Design the middle one of three concentric drive shafts in a robot's forearm. It carries 59 N m for good and 110 at peak, at up to 1,640 rpm.

Along the axis from its rear end, in mm:
- 0 to 36: a gear wheel's hub, bore 40, with a keyway of 8; it must slide, since the forearm grows with heat
- 874 to 891: a seal's sleeve, bore 40 with a square edge; then a ball bearing 40 × 68 × 15 and a spacer up to 943
- 943 to 973: a mitre gear, bore 40, keyway 8, with a set screw whose 4 mm tip points inward at 954, a quarter turn clockwise from the keyway as seen from the front
- 976: front end

Inside runs a 20 mm shaft at 3,000 rpm, on needle bearings 20 × 26 × 20 at both ends and a bush 20 × 25 × 25 half way. Its thrust bearings press on both your end faces. Outside is a tube of bore 45. We build 1,500 a year.

The shaft has to be hollow and long, and only its ends do precise work. So I start from drawn C45 tube, 41 outside and 25.2 inside, and leave the middle as drawn. It clears the outer tube by 2 mm, and its bore takes the bush directly. A bore of 25 could come out too tight for that, so the tube is ordered with 25.1 to 25.3 inside; retaining compound fills the gap.

At 110 N m the tube twists by 110,000 × 940 / (80,000 × 238,000) = 0.005 rad between its keys, which is little ahead of a reducer.

The ends are ground to 40. The step from 41, at 874, is the stop for sleeve, bearing, spacer and gear; the set screw's tip enters a 4 mm hole and closes the row. Drilled beforehand, that hole could miss the tip: the bearing alone may be 0.12 narrow, and the tip has hardly any play. So the shaft comes to assembly without it, and it is drilled there through the gear's thread, in a guide bush, with the row pushed home and the bearing covered against chips. Whoever renews the bearing later must match the spacer to it, so that the gear's thread stands over the hole again. Sleeve and bearing sit tight, while both gears' seats are 0.04 under size and slide. Keyseats are 4 deep, which leaves 3 mm of wall over the needle bearings' seats. The end faces are ground square for the thrust bearings. A 3 mm hole half way lets in retaining compound for the bush.

The part in CadQuery (millimetres):

```python
"""A5 shaft, the middle one of the three. It lies along z, front end up; its rear end, the brief's 0, is at z = -258."""

import cadquery as cq

FOREARM_L = 1025
PLAY, TIGHT, BEARING_TIGHT = 0.04, 0.04, 0.012  # on the shaft's diameter
SEAT_TIGHT = 0.03
TUBE_KEY = (8, 7, 28, 4)
B6008 = (40, 68, 15)
NEEDLE_BEARING = (20, 26, 20)
WRIST_SEAL = (45, 62, 8)
SEAL_SLEEVE = (B6008[0], WRIST_SEAL[0], 17)
FORK_REAR = -385
CROSS_X = -240
MITRE_SHIM_T = 3
A5_TUBE = (41, 25.2, -258, FOREARM_L - 304 - MITRE_SHIM_T)


def rod(d, start, end):
    return cq.Workplane("XY", origin=(0, 0, start)).circle(d / 2).extrude(end - start)


def keyseat(key, d, z):
    """The seat of a key in a shaft along z, on its +x side."""
    width, _, length, depth = key
    return cq.Workplane("YZ", origin=(d / 2 - depth, 0, z)).slot2D(length, width, 90).extrude(depth + 1)


A5_BEARING_X, HOLLOW_MITRE_X = FOREARM_L + FORK_REAR - 7, (FOREARM_L + CROSS_X - 100, FOREARM_L + CROSS_X - 70)
A5_SEATS = [(40 - PLAY, A5_TUBE[2], -218), (40 + TIGHT, A5_BEARING_X - SEAL_SLEEVE[2], A5_BEARING_X), (40 + BEARING_TIGHT, A5_BEARING_X, A5_BEARING_X + 16),
            (40 - PLAY, A5_BEARING_X + 16, A5_TUBE[3])]
A5_KEYS = (-240, sum(HOLLOW_MITRE_X) / 2)
MITRE_SCREW_Z, DOG_POINT = 89, (4, 2.5)  # seal sleeve, bearing, spacer and gear stand between the tube's step and the set screw's dog
STEADY_X = sum(A5_TUBE[2:]) / 2  # a bush here lifts the inner shaft's whirling speed to 6000 rpm, twice its top speed
STEADY_FEED = 3  # lets the bush's retainer in
NEEDLE_SEATS = [(NEEDLE_BEARING[1] - SEAT_TIGHT, x, x + NEEDLE_BEARING[2]) for x in (A5_TUBE[2], A5_TUBE[3] - NEEDLE_BEARING[2])]

# the full diameter stands between the rear seat and the seal sleeve's
d, hole, start, end = A5_TUBE
shaft = rod(d, A5_SEATS[0][2], A5_SEATS[1][1])
for seat in A5_SEATS:
    shaft = shaft.union(rod(*seat))

shaft = shaft.cut(rod(hole, start, end))
for seat in NEEDLE_SEATS:
    shaft = shaft.cut(rod(*seat))

for z in A5_KEYS:
    shaft = shaft.cut(keyseat(TUBE_KEY, B6008[0], z))

# the feed hole goes through the +x wall only
shaft = shaft.cut(cq.Workplane("YZ", origin=(0, 0, STEADY_X)).circle(STEADY_FEED / 2).extrude(d / 2 + 1))

# drilled at assembly, through the gear's thread
dog_d, dog_depth = DOG_POINT
shaft = shaft.cut(
    cq.Workplane("XZ", origin=(0, dog_depth - B6008[0] / 2, FOREARM_L + CROSS_X - MITRE_SCREW_Z))
    .circle(dog_d / 2)
    .extrude(dog_depth + 1)
)

result = shaft
```
